A swaying tube has to push and pull the piston of a small air damper beside it. Design the link between them. Distances count from the tube's axis.

- Tube end, at 26.5 mm: the link bears on a 9 mm rubber grommet in the tube's wall. A shoulder screw comes through it from inside the tube, with a 4 mm shoulder and an M3 thread that reaches 7 mm into the link.
- Piston end, at 47.5 mm: a flat seat at the bottom of a recess 28 mm wide and 6 mm deep. An M3 screw comes through the piston and reaches in 4.5 mm.
- The piston hangs in a silicone diaphragm 0.5 mm thick. Tightening either screw must not twist it.
- Motion: 6 mm each way along the link. The tube also moves 6 mm across, and the link rocks on the grommet.
- Force: about 3 N, an estimate still to be tested.
- Dry room air; 600 a year.

Three newtons ask for almost no strength, so assembly shapes this link. It is a 21 mm length of 7 mm bar, which fills the distance from grommet to piston seat.

Inside its 0.5 mm chamfer, the tube end keeps a flat face 1 mm wide round the 4 mm shoulder, which presses on the grommet's lip. In the 28 mm recess the link leaves 10.5 mm all round.

Two flats, 5.5 mm apart and 8 mm long, are milled at mid-length. A spanner there holds the link while either screw is tightened, so the torque ends in the spanner and not in the silicone. The flats stop 0.5 mm short of the piston's back, where the recess would hide them. Beside the M3 threads they leave 1.25 mm of metal.

A 2.5 mm hole runs right through and is tapped 9 mm deep from each end, 2 mm more than the longer screw needs.

The material is stainless 303, which cuts and taps easily on the lathe and needs no coating in the small threads.

The part in OpenSCAD (millimetres):

```openscad
// Dashpot arm, along z from its tube end at z = 0, which lies 26.5 mm from the tube's axis. Rocks on the tube's grommet. A 5.5 mm spanner on its flats takes the torque of both its screws, so that none reaches the diaphragm.

$fn = 96;

edge = 0.5;  // chamfer on turned edges
arm_d = 7;
arm_l = 21;
arm_thread = 3;
arm_core = 2.5;
arm_thread_l = 9;
arm_flats = 5.5;
arm_flats_l = 8;
eps = 0.01;

module turned_rod(d, l) {
    rotate_extrude()
        polygon([
            [0, 0],
            [d / 2 - edge, 0],
            [d / 2, edge],
            [d / 2, l - edge],
            [d / 2 - edge, l],
            [0, l]
        ]);
}

module arm() {
    difference() {
        turned_rod(arm_d, arm_l);

        for (z = [-eps, arm_l - arm_thread_l])
            translate([0, 0, z])
                cylinder(d = arm_thread, h = arm_thread_l + eps);

        translate([0, 0, -eps])
            cylinder(d = arm_core, h = arm_l + 2 * eps);

        for (side = [-1, 1])
            translate([0, side * (arm_flats + arm_d) / 2, arm_l / 2])
                cube([arm_d, arm_d, arm_flats_l], center = true);
    }
}

arm();
```
